This is the foot of a 32.5 kg robot arm that lifts 14 kg, and it joins the first joint to the user's table. With the table at height 0 and the joint's axis as centre, four M10 screws stand at 45°, 135°, 225° and 315° on a 177 mm circle, and two 6 mm pins at 54° and 234° on a 187 mm circle; the plate is 230 mm square. The joint's ring sits at height 65 mm: 150 mm across, a 114 mm pilot, eight M6 on a 132 mm circle from 22.5°, and a 3 mm dowel at 11.25° on the same circle. A supply socket with an M20×1.5 thread and a 28 mm seat must not stand out, and its cables rise through the middle. Expect 353 Nm of tilt or twist, splashes, and 600 arms a year.

A cone from 203 mm at the table to 150 mm at the joint joins the two circles directly. It is gravity die cast in A356, hollow from below, with walls of about 6 mm, and only the ends, the socket's seat and the holes are machined.

Tilt puts at most 2 × 353/(4 × 0.0885) = 2.0 kN on one M10, so the 15 mm thick foot is ample. The screws stand in four round-ended pockets that keep their heads within the foot's outline. The pockets widen upward by about 2°, so the die can leave.

The top wall is also 15 mm thick. The M6 holes end 12.8 mm down, drill point included, and stay blind. The socket sits in a niche, on a seat 82.5 mm from the axis, where the cone is about 93 mm in radius. A small tapped hole under the top wall takes a cable clip.

The model, in build123d:

```python
"""Base."""

import math
from types import SimpleNamespace as Sizes
from build123d import *

SHOULDER_HEIGHT = 165.2
COUNT = 8  # screws in each ring
PLATE = 1.5  # the pressure plate
RESILIENT = 1  # the resilient plate, a wave spring, as clamped
FACING = 0.5  # the friction washer on each face of the brake disc
DISC_DEPTH = RESILIENT + FACING  # from the shelf down to the disc
SLIDE_AT, SLIDE_LIFT = 2, 2  # the sliding plate with the brake released, and how far the springs lift it
CATCH_GAP = 0.5
ARM_GAP, LUG_GAP = 1.5, 0.3  # of the lever's arms: to the guide pins' heads as these orbit, and to the pivot's lugs
LEVER_T = 1
GUIDE_HEAD = 1.2
CARRIER_T, BOARD_T = 2, 1.6
MOTOR_HEAD_PLUG = 232  # degrees
STRANDS = {"power": (140, 12), "bus": (220, -13), "camera": (-8, None), "wrist": (290, 12)}
SOLENOID = Sizes(r=6, thread=6, pitch=0.5, neck=4, stands=1, rod=1.25, tail=4, hexagon=(10, 2.5))
SHORT_STROKE = Sizes(name="Solenoid", length=11.5, reach=8, stroke=0.6, grams=(8, 2), rating="15 N held at 1.2 W, 14 N at 0.4 mm on a 12 W pulse")
LONG_STROKE = Sizes(name="Long solenoid", length=18, reach=9, stroke=4, grams=(11, 3), rating="conical pole, 4 N held at 1.2 W, 1.2 N at 4 mm on a 12 W pulse")
HEAVY = Sizes(name="Heavy", strands=("power", "bus", "wrist"), shaft=17, bore=14.25, clip=(16.15, 1.5), tube=13, tube_wall=2, columns=47, board=51, board_hole=16, flat=38, spacers=(8, 12), lead=(37.5, 2.2), mouth=19,
              t=3, disc_t=2, tab=2.5, pin=4, spring=(6, 8), plate=35, plate_screws=[(36.5, a) for a in (0, 115, 245)], dowels=(39.5, 26), tube_bearing=("6705", 16), bundle=3.8, core=2.7, plug=7,
              ratchet=(2, 1, 1, 540), bridge=8.5, pivot=32, coil=LONG_STROKE, motor_plug=(21, 18), margin=4.5)
LIGHT = Sizes(name="Light", strands=("power", "bus"), shaft=11, bore=9, clip=(10.5, 1.2), tube=8, tube_wall=1.5, columns=34, board=38, board_hole=11, flat=27, spacers=(6, 6), lead=(29.2, 1.3), mouth=14.5,
              t=2, disc_t=1.5, tab=1.5, pin=3, spring=(6, 6.4), plate=27, plate_screws=[], dowels=(28.6, 22), tube_bearing=("6702", 10.5), bundle=3.3, core=1.6, plug=7.7,
              ratchet=(1.5, 0.5, 0.6, 215), bridge=7.5, pivot=-29.5, coil=SHORT_STROKE, motor_plug=(12, 9), margin=2.3)
for k in (HEAVY, LIGHT):
    k.catch, k.guides, k.disc = k.shaft + 6, k.shaft + 6.5, k.shaft + 14.5
    k.head_r = k.pin / 2 + 1  # of a guide pin
    k.arms = k.guides + k.head_r + ARM_GAP
    k.lugs = k.arms - LUG_GAP - PLATE  # they stand between the arms
    k.solenoid, k.ring = k.shaft + 12, k.shaft + 5
    k.ledge = DISC_DEPTH + k.disc_t + FACING  # depth of the brake's seat
    k.journal = k.tube - 0.5  # both ends of the centre tube
    k.nose = SLIDE_AT + k.t  # where the lever bears on the sliding plate
    k.pivot_at, k.lever_top = k.nose + 3, k.nose + k.bridge
    k.ratchet_at = k.nose + SLIDE_LIFT + GUIDE_HEAD + CATCH_GAP
    k.ratchet_t, k.lining, k.cone, k.clamp = k.ratchet
    k.clip_at = k.ratchet_at + k.ratchet_t + k.lining + k.cone
    k.carrier_at = k.lever_top + k.coil.reach - SOLENOID.stands - CARRIER_T
    k.spring_d = k.pin + 1.3
    k.axle = 2 * (k.arms + LEVER_T) + 1
    k.control_at = k.carrier_at + CARRIER_T + k.spacers[0]
    k.power_at = k.control_at + BOARD_T + k.spacers[1]
    k.comb_at = round(k.control_at + 0.5)  # top of the cable comb's post, which stands on the columns' circle toward the branch
    # Mouths of the power board's sockets: (x, y, the way they face).
    k.sockets = {f"{strand} tube": (k.mouth * math.cos(math.radians(a)), k.mouth * math.sin(math.radians(a)), a - 180) for strand, (a, _) in STRANDS.items() if strand in k.strands}
    k.sockets |= {f"{strand} window": (k.flat - 4, STRANDS[strand][1], 0) for strand in ("power", "bus")}
    k.micro_fits = ["wrist tube"] if k is HEAVY else ["power tube", "power window"]
    # The same for the control board.
    k.plugs = {"motor head": ((k.board - 6) * math.cos(math.radians(MOTOR_HEAD_PLUG)), (k.board - 6) * math.sin(math.radians(MOTOR_HEAD_PLUG)), MOTOR_HEAD_PLUG),
               "output head": (k.flat - 4 - 3 * (k is HEAVY), 8, 0), "solenoid": (-k.solenoid, 12, -90), "thermistor": (0, k.lead[0] - 10 - (k is HEAVY), 90)}
LARGE = Sizes(
    name="Large", r=75, waist=75.8, waist_z=-18, out=100.2, rim=10.4, band=9.6, band_t=2, branch=80.8, top=97.1,
    blend=(4.5, 13, 2.5), low_seam=(19.5, 58, 78), high_seam=(42.6, 68, 82.5), cap_edge=8, dish_r=57, notch=9.5,
    cap_screws=[(64.5, a) for a in (40, 140, 220, 320)],
    # Inside: a size 32 strain wave gear and a 115 mm frameless motor
    kit=HEAVY, wall=4.5, backing=3, cap_wall=3, posts=(70,), pilot=57, link_bolts=66, link_screw=("ISO4762", 6, 12, 8), link_seal=73, radial_screw=(4, 12), radials=16, drive_pin=(6, 14, 61.5), brake_force=240, pair=("power", HEAVY),
    hub=68, hub_top=20, hub_screw=(5, 20), gear=32, ratio=120, gear_r=71, gear_bolts=66, gear_screw=(5, 50), gear_long=44,
    spline=(41, 55, 9), spline_bolts=50, wave=(18, 22.5, 13), bearing=("6809", 29), cover_t=5, stator=57.5, stator_long=38, rotor=(26, 35), web=8, sleeve=69, shrink=0.03, swell=0.025)
MEDIUM = Sizes(
    name="Medium", r=58.7, waist=59.6, waist_z=-12, out=81.5, rim=10, band=7.5, band_t=1.5, branch=68, top=78,
    blend=(4.5, 10, 2.5), low_seam=(3, 37, 63.5), high_seam=(19.5, 48, 67), cap_edge=7, dish_r=44, notch=8.5,
    cap_screws=[(50.5, a) for a in (40, 140, 220, 320)],
    # Inside: a size 25 gear and an 85 mm motor
    kit=HEAVY, wall=4, backing=4.5, cap_wall=2.6, posts=(55,), pilot=45, link_bolts=51.5, link_screw=("ISO4762", 4, 12, 7), link_seal=57, radial_screw=(3, 10), radials=16, drive_pin=(5, 12, 47.5), brake_force=145, pair=("wrist", LIGHT),
    hub=52.5, hub_top=18, hub_screw=(4, 20), gear=25, ratio=100, gear_r=55, gear_bolts=51, gear_screw=(4, 40), gear_long=37,
    spline=(32, 42.5, 8), spline_bolts=38.5, wave=(14.5, 17.5, 10), bearing=("6807", 23.5), cover_t=4, stator=42.5, stator_long=28, rotor=(21, 26.5), web=6, sleeve=54.5, shrink=0.025, swell=0.02)
SMALL = Sizes(
    name="Small", r=42.5, waist=44.5, waist_z=12, out=54.5, rim=4, band=6.3, band_t=1.2, branch=51.5, top=59.3,
    blend=(1.4, 8, 3), low_seam=(7, 33.5, 46), high_seam=(17, 38, 48.5), cap_edge=6.5, dish_r=32, notch=7.5,
    cap_screws=[(LIGHT.columns, 0), (37.5, 120), (37.5, 255)],
    # Inside: a size 17 gear and a 60 mm motor
    kit=LIGHT, wall=3, backing=0, cap_wall=2.4, posts=(LIGHT.comb_at, 12), pilot=31.5, link_bolts=37, link_screw=("ISO7380", 3, 8, 6), link_seal=40.5, radial_screw=(2.5, 8), radials=8, drive_pin=(3, 8, 33.5), brake_force=72, pair=("power", LIGHT),
    hub=37.5, hub_top=10.5, hub_screw=(3, 16), gear=17, ratio=100, gear_r=40, gear_bolts=37, gear_screw=(3, 30), gear_long=28.5,
    spline=(22, 30, 6.5), spline_bolts=27, wave=(9.5, 12.5, 7), bearing=("6805", 18.5), cover_t=3, stator=30, stator_long=19.5, rotor=(15, 18.5), web=5, sleeve=38, shrink=0.02, swell=0.015)
for j in (LARGE, MEDIUM, SMALL):
    j.foot = j.rim + j.band - j.out  # the housing's open end
    j.gear_at = j.hub_top - j.out
    j.shoulder = j.gear_at + j.gear_long + j.cover_t  # the gear is screwed against it
    j.stator_at = j.shoulder + 0.5
    j.shelf = j.stator_at + j.stator_long + 0.5 + j.web
    j.shelf_r = max(r for r, _ in j.cap_screws) + 3
    j.turns = round(j.stator_long / 4.5)  # the winding's overhang at each end
    j.post = sum(j.posts)
    j.cross_pin_at = j.stator_at + j.turns + 2.5
    j.collar = j.rim + j.band - 0.3
    j.radial_at = (j.rim + j.collar) / 2
    j.lap = j.hub_top + j.spline[2] - j.gear_screw[0] - 0.5  # the collar goes on inside the housing, up to the gear's screw heads
    j.hub_bottom = j.hub_top - (14 if j is SMALL else 20)
CHAMFER = 0.5
DOWEL = Sizes(d=3, long=8, angle=11.25)  # clocks each ring and adapter
BASE_R, BASE_RIM = 101.5, 15
BASE_HEIGHT = SHOULDER_HEIGHT - LARGE.out
BASE_WALL, BASE_TOP = 6, 15
BASE_BOLTS, BASE_PINS = 88.5, (93.5, (54, 234))
POCKET = Sizes(at=123.5, long=45, wide=27, draft=1.7, blend=2.5, angles=(45, 135, 225, 315))  # half axes of an ellipse, how much it widens to the top, and the radius of its edge in the cone
INLET = Sizes(z=30.5, face=82.5, back=85, half=16, wall=12, seat=28, thread=20, pitch=1.5)  # a niche with the socket for the lead from the control box
BASE_CLIP = Sizes(r=63, angle=180, d=6.4)  # under the top wall; it squeezes a bundle of 6.9
RING_ANGLES = [360 / COUNT * (i + 0.5) for i in range(COUNT)]
PITCH = {2: 0.4, 2.5: 0.45, 3: 0.5, 4: 0.7, 5: 0.8, 6: 1, 10: 1.5}
CLEAR = {2: 2.4, 2.5: 2.9, 3: 3.4, 4: 4.5, 5: 5.5, 6: 6.6, 10: 11}
POINT = 0.3  # a twist drill's point, over its diameter


def on_circle(r, angle, z=0):
    return (r * math.cos(math.radians(angle)), r * math.sin(math.radians(angle)), z)


def bevelled(points):
    """An outline of (r, z) corners; a third number chamfers that corner."""
    out = []
    for before, p, after in zip(points[-1:] + points[:-1], points, points[1:] + points[:1]):
        if len(p) == 2:
            out.append(p)
            continue
        for q in (before, after):
            t = p[2] / math.dist(p[:2], q[:2])
            out.append((p[0] + (q[0] - p[0]) * t, p[1] + (q[1] - p[1]) * t))
    return out


def half_section(points):
    with BuildSketch(Plane.XZ) as outline:
        Polygon(*bevelled(points), align=None)
    return outline.sketch


def turned(points):
    return Solid.revolve(Face(Wire.make_polygon([(r, 0, z) for r, z in bevelled(points)])), 360, Axis.Z)


UP = (0, 0, 1)


def drilled(at, along, d, depth, blind=False, **more):
    """A hole from at along a way: depth is that of its full diameter."""
    return Sizes(**{"at": tuple(at), "along": tuple(along), "d": d, "depth": depth, "blind": blind, "tap": 0, "counterbore": None, "countersink": 0, "ream": 0} | more)


def tapped(at, along, size, grip, blind=True, pitch=None, **more):
    pitch = pitch or PITCH[size]
    thread = round(grip + 1.6 * pitch, 1) if blind else grip
    return drilled(at, along, round(size - pitch, 2), round(thread + 1.7 * pitch, 1) if blind else grip, blind, tap=size, thread=thread, pitch=pitch, **more)


def reamed(at, along, size, depth, blind=True):
    return drilled(at, along, round((size - 0.1) * 20) / 20, depth + 0.7 * blind, blind, ream=size, thread=depth)


def hole_shape(h):
    point = POINT * h.d if h.blind else 0
    wide = (h.tap or h.ream or h.d) / 2
    mouth = [(wide, -0.1)]
    if h.counterbore:
        mouth = [(h.counterbore[0] / 2, -0.1), (h.counterbore[0] / 2, h.counterbore[1]), (wide, h.counterbore[1])]
    if h.countersink:
        mouth = [(h.countersink / 2 + 1, -1), (wide, h.countersink / 2 - wide)]
    end = h.depth + (0 if h.blind else 0.1)
    bottom = [(wide, h.thread), (h.d / 2, h.thread), (h.d / 2, end)] if h.blind and wide > h.d / 2 else [(wide, end)]
    return Plane(h.at, z_dir=h.along) * turned([(0, mouth[0][1]), *mouth, *bottom, (0, end + point)])


def drill(holes):
    """Cuts the holes into the piece that is being built."""
    add([hole_shape(h) for h in holes], mode=Mode.SUBTRACT)


def face_holes(j, place):
    """The screw ring and dowel hole of a face that takes an output ring or an adapter; place has z out of the face."""
    plane = Plane(place)
    at, way = lambda a: plane.from_local_coords(on_circle(j.link_bolts, a)), -plane.z_dir
    _, size, _, grip = j.link_screw
    return [*(tapped(at(a), way, size, grip) for a in RING_ANGLES), reamed(at(DOWEL.angle), way, DOWEL.d, DOWEL.long / 2 + 1.5)]


BASE_FACE = Pos(0, 0, BASE_HEIGHT)


def pocket(angle, grown=0):
    """The hollow over a mounting screw; grown, the wall behind it."""
    levels = ((-5 if grown else BASE_RIM, grown), (BASE_HEIGHT, grown + POCKET.draft + 0.1 * grown))
    return Rot(0, 0, angle) * Solid.make_loft([Wire.make_ellipse(POCKET.long + more, POCKET.wide + more, Plane((POCKET.at, 0, z))) for z, more in levels], ruled=True)


def base_hollow():
    under = BASE_HEIGHT - BASE_TOP
    slope = (BASE_R - LARGE.r) / (BASE_HEIGHT - BASE_RIM)
    room = turned([(0, -4), (BASE_R - BASE_WALL - 0.5, -4), (BASE_R - BASE_WALL - 1.5, BASE_RIM - 1), (LARGE.r + slope * BASE_TOP - BASE_WALL - 1, under), (0, under)])
    return room.cut(*[pocket(a, BASE_WALL - 1) for a in POCKET.angles], niche(BASE_WALL - 1, INLET.wall))


def niche(grown=0, behind=0):
    """The hollow in the cone that keeps the socket inside its outline; grown, the wall round it."""
    with BuildPart() as hollow:
        for z, draft in ((-5 if grown else BASE_RIM, 0), (BASE_HEIGHT, POCKET.draft + 0.1 * grown)):
            with BuildSketch(Plane.XY.offset(z)):
                with Locations((0, INLET.back - behind - draft)):
                    RectangleRounded(2 * (INLET.half + grown + draft), 60, 2 + grown, align=(Align.CENTER, Align.MIN))
        loft(ruled=True)
    return hollow.part


def base_holes():
    return Sizes(
        top=face_holes(LARGE, BASE_FACE),
        foot=[*(drilled(on_circle(BASE_BOLTS, a), UP, CLEAR[10], BASE_RIM) for a in POCKET.angles), *(reamed(on_circle(BASE_PINS[0], a), UP, 6, BASE_RIM, blind=False) for a in BASE_PINS[1])],
        clip=[tapped(on_circle(BASE_CLIP.r, BASE_CLIP.angle, BASE_HEIGHT - BASE_TOP), UP, 3, 6.5)],
        inlet=[tapped((0, INLET.back, INLET.z), (0, -1, 0), INLET.thread, INLET.wall + 3, blind=False, pitch=INLET.pitch, counterbore=(INLET.seat, INLET.back - INLET.face))])


def base_outside():
    with BuildPart() as cone:
        revolve(half_section([(0, 0), (BASE_R, 0), (BASE_R - 0.4, BASE_RIM), (LARGE.r, BASE_HEIGHT), (0, BASE_HEIGHT)]), axis=Axis.Z)
        add([pocket(a) for a in POCKET.angles], mode=Mode.SUBTRACT)
        fillet(cone.edges().filter_by(GeomType.BSPLINE).filter_by(lambda e: BASE_RIM + 5 < e.center().Z), POCKET.blend)
        add(niche(), mode=Mode.SUBTRACT)
    return cone.part


with BuildPart() as base:
    add(base_outside())
    add(base_hollow(), mode=Mode.SUBTRACT)
    add(turned([(0, 40), (LARGE.pilot, 40), (LARGE.pilot, BASE_HEIGHT - CHAMFER), (LARGE.pilot + CHAMFER + 1, BASE_HEIGHT + 1), (0, BASE_HEIGHT + 1)]), mode=Mode.SUBTRACT)
    drill([h for group in vars(base_holes()).values() for h in group])

result = base.part
```
